- Ties a syringe's barrel, on the wet side of a sheet wall, to its drive on the dry side.
- Datum: the plunger's axis at the wall's dry face; distances run into the dry side.
- Guide bush, 19.95 mm across: comes through the wall, ends at 4 mm and must be centred here. The 11.95 mm plunger runs on through.
- Two M4 barrel screws arrive through the wall and end at 6 mm. They lie 12.5 mm to the rear and 8.5 mm up, and 12.5 mm to the front and 8.5 mm down.
- Two 5.95 mm rods, tapped M3, lie 19 mm to either side at axis height and end at 5.5 mm.
- The plunger's slider stops against this part at 8 mm.
- A home sensor sits on that same plane, 12 mm to the rear and 18 mm down, with two M3 screws 19 mm apart horizontally.
- Load: the motor's 120 N, passed from barrel to rods.
- Occasional ethanol and salt mist. 1,500 a year.

One plate, 8 x 50 x 37 mm, holds the bush, barrel, rods and sensor in line. It is milled from 6061-T6 and anodised against salt.

The bush sits in a 20 mm seat, 4 mm deep. Behind it the hole is 13 mm, so the plunger doesn't rub.

Each rod stands in a seat 2.5 mm deep, which fixes its place. Its screw head is sunk 3.2 mm from the other face, so the plate lies flat on the wall. That leaves 8 - 2.5 - 3.2 = 2.3 mm under the head.

Each rod pulls with 60 N. Less the bush's seat and a sensor hole, 60 x 19 = 1,140 N mm acts on (37 - 20 - 3) x 8² / 6 = 149 mm³, or 8 MPa.

The plate reaches 23 mm below the axis but only 14 mm above it, because the sensor hangs below. The barrel's and sensor's threads go right through.

The part in CadQuery (millimetres):

```python
"""Syringe head.

Origin: on the plunger's axis, in the face that the slider stops against, 8 mm from the wall's dry face.
x runs into the dry side, y to the rear, z up; the wall's dry face is at x = -8.
"""

import cadquery as cq

CLEAR = {3: 3.4, 4: 4.5}  # clearance holes
SENSOR_HOLES = (-9.5, 9.5)
HEAD_T, HEAD_Y, HEAD_Z = 8, 50, (-23, 14)
PLUNGER_D = 12
ROD_D, RODS, ROD_SEAT, ROD_SINK = 6, (-19, 19), 2.5, 3.2
SLIDER_FLAG = (5.5, 12)
GLAND_D = 20
GLAND_SEAT = 4
BARREL_SCREWS = [(12.5, 8.5), (-12.5, -8.5)]
SYRINGE_SENSOR = (0, SLIDER_FLAG[1], -18)
SENSOR_FEET = [(SYRINGE_SENSOR[1] + y, SYRINGE_SENSOR[2]) for y in SENSOR_HOLES]

inner = cq.Workplane("YZ")  # local axes: y, z
outer = cq.Workplane("ZY", origin=(-HEAD_T, 0, 0))  # local axes: z, y

head = (
    cq.Workplane("XY")
    .box(HEAD_T, HEAD_Y, HEAD_Z[1] - HEAD_Z[0], centered=False)
    .translate((-HEAD_T, -HEAD_Y / 2, HEAD_Z[0]))
)

# Gland seat and plunger hole
head = (
    head.copyWorkplane(outer)
    .pushPoints([(0, 0)])
    .cboreHole(PLUNGER_D + 1, GLAND_D, GLAND_SEAT)
)

head = (
    head.copyWorkplane(inner)
    .pushPoints(BARREL_SCREWS)
    .hole(4)  # M4
    .pushPoints(SENSOR_FEET)
    .hole(3)  # M3
)

# Both rods' seats in the inner face, and their screws' counterbores in the outer
head = (
    head.copyWorkplane(inner)
    .pushPoints([(y, 0) for y in RODS])
    .hole(ROD_D, ROD_SEAT)
    .copyWorkplane(outer)
    .pushPoints([(0, y) for y in RODS])
    .cboreHole(CLEAR[3], 6.5, ROD_SINK)
)

result = head
```
